- Shows drivers how to use a wall-mounted car charger. It sits right under the socket's flap, where they look while plugging in.
- Surface: a smooth polycarbonate side panel, outdoors, -30 to 50 °C, wiped now and then.
- Datum: the socket's axis; X toward the building wall, Y up.
- Limits of the flat area: the flap's frame at Y -55.6, the panel's lower edge at Y -152, its rear edge at X 75.
- The front limit is at X -33 down to Y -98. From there it bends into a 26° slant that passes X -12 at Y -147, following the housing's front.
- Nothing may pierce the panel.
- Yearly number: 20,000.

Instructions need room, so the label takes most of the free area: 96 mm wide and 84 mm high. Its lower front corner is cut off along a line that runs parallel to the housing's slanting front. A plain rectangle of this size would run over that limit.

The edges stay 7 mm below the flap's frame, 5 mm above the panel's lower edge and 9 mm from its rear edge, so small errors in placing it do not lift an edge.

It is 0.2 mm self-adhesive polyester, which stands up to weather and wiping and needs no holes. A steel-rule die cuts the five-sided outline as easily as a rectangle. The corners are rounded to 3 mm against peeling.

CAD program (OpenSCAD, mm):

```openscad
// Guide label.

$fn = 96;

LABEL_T = 0.2;  // self-adhesive polyester, without its print
CORNER_R = 3;

module label() {
    linear_extrude(LABEL_T)
        offset(r = CORNER_R) offset(delta = -CORNER_R)
            polygon([[-30, -63], [-30, -98], [-6, -147], [66, -147], [66, -63]]);
}

label();
```
